The thumb of a wooden hand ends in a tip five layers thick. Two links reach into it, one on each side of the middle layer, and both must turn freely. This part is that middle layer.

Measured from the tip's joint, x toward the end of the thumb and y toward the gripping side:
- Four pegs of 4 mm (along x) by 3 mm pass through at (0, 0), (7.5, 6), (18, 4.5) and (25.5, 4.5). They are fixed in the outer plates.
- The links' facing sides are 3.4 mm apart.
- The outer plates reach from x = -5 to 33. Their gripping face is at y = 10 as far as x = 15 and falls to 7.5 at the end; the middle should carry the grip with them.
- The user stacks it by hand.

3,000 a year.

If this layer were pressed onto the pegs, it would stay wherever the builder left it, perhaps hard against one link. So it floats. Its four holes are 4.2 x 3.4 mm, 0.2 mm over the pegs in x and 0.4 mm in y, and it finds its own place between the links.

The holes need more room in y because the pegs' 3 mm side is the plywood's own thickness, which strays by up to 0.2 mm. A 3.2 mm peg would fill a 3.2 mm hole and could hold the layer against one link. In 3.4 mm it still has 0.2 mm of play.

It is laser-cut from 3 mm birch plywood, which leaves 0.4 mm for both links together. The four pegs stop it from turning, so it can have the full outline of the tip: a gripping face without a groove down the middle, and wood between the links wherever they swing.

The holes leave at least 2.0 mm of wood to the gripping edge and 3.3 mm between the two front pegs. The grain runs along the thumb.

The model, in build123d:

```python
"""Thumb tip middle. It floats on the pegs between link and stay, and so pinches neither."""

from math import acos, atan2, cos, degrees, dist, radians, sin
from build123d import *

T = 3
PLAY = 0.2                      # between neighbouring layers, as much as the sheet's thickness strays
PEG_W = 4
SLIT = 2.2                      # the laser cuts no slot under 0.7 of the sheet
TIP_HEEL, TIP_PEG, TIP_END_PEG, TIP_FACE, TIP_MIDDLE = 13.5, 18, 7.5, 7.5, 2
TIP_LONG, TIP_SHORT, TIP_THUMB, THUMB_NOSE = 52, 41, 33, 5
TIP_SLOTS = {TIP_LONG: ((23.5, 33), (38.5, 39)), TIP_SHORT: ((23.5, 28),), TIP_THUMB: ()}
THUMB_PIN, THUMB_PAD = (7.5, 6), 2.5    # the pin lies 54 degrees off the stay's line when the thumb is open; the pad stands this far off its joint


def polar(length, angle, start=(0, 0)):
    return start[0] + length * cos(radians(angle)), start[1] + length * sin(radians(angle))


def heading(a, b):
    return degrees(atan2(b[1] - a[1], b[0] - a[0]))


def outline(*corners, mode=Mode.ADD):
    """A polygon; a third number rounds that corner."""
    with BuildSketch(mode=Mode.PRIVATE) as shape:
        Polygon(*[c[:2] for c in corners], align=None)
        for x, y, *radius in corners:
            if radius:
                fillet(shape.vertices().sort_by_distance((x, y, 0))[0], radius[0])
    add(shape.sketch, mode=mode)


def bar(a, b, radius, radius_b=None, mode=Mode.ADD):
    """Two round ends and the tangents between them."""
    radius_b = radius_b or radius
    way = heading(a, b)
    spread = degrees(acos((radius - radius_b) / dist(a, b)))
    with BuildSketch(mode=Mode.PRIVATE) as shape:
        with BuildLine():
            ThreePointArc(polar(radius, way + spread, a), polar(radius, way + 180, a), polar(radius, way - spread, a))
            Line(polar(radius, way - spread, a), polar(radius_b, way - spread, b))
            ThreePointArc(polar(radius_b, way - spread, b), polar(radius_b, way, b), polar(radius_b, way + spread, b))
            Line(polar(radius_b, way + spread, b), polar(radius, way + spread, a))
        make_face()
    add(shape.sketch, mode=mode)


def slit(*points, width=SLIT):
    for a, b in zip(points, points[1:]):
        bar(a, b, width / 2, mode=Mode.SUBTRACT)


def slip_holes(*centres, length=PEG_W, angle=0):
    """A peg, shaft or key slides through these."""
    with Locations(*centres):
        Rectangle(length + PLAY, T + 2 * PLAY, rotation=angle, mode=Mode.SUBTRACT)  # a peg is as thick as its sheet, which strays by PLAY


def tip_outline(length, lift):
    """A fingertip, from its back round to its gripping side."""
    back, face = (-1, TIP_FACE) if length > TIP_THUMB else (-4, THUMB_NOSE)
    corners = (0.6 * length, -5.2, 40), (length, back, 3), (length, face, 3), (TIP_HEEL + 1.5, TIP_FACE), (3, TIP_FACE, 6), (-5, 3, 3)
    outline((-5, -4.8, 4), *[(x, y + lift, *r) for x, y, *r in corners])


def pad_pegs(length, lift=0):
    return (TIP_PEG, TIP_MIDDLE + lift), (length - TIP_END_PEG, TIP_MIDDLE + lift)


length = TIP_THUMB
pin = THUMB_PIN
lift = THUMB_PAD
holes = slip_holes

with BuildPart() as part:
    with BuildSketch():
        tip_outline(length, lift)
        holes((0, 0), pin, *pad_pegs(length, lift))
        for start, end in TIP_SLOTS[length]:
            slit((start, TIP_MIDDLE), (end, TIP_MIDDLE), width=3.5)
    extrude(amount=T / 2, both=True)

result = part.part
```
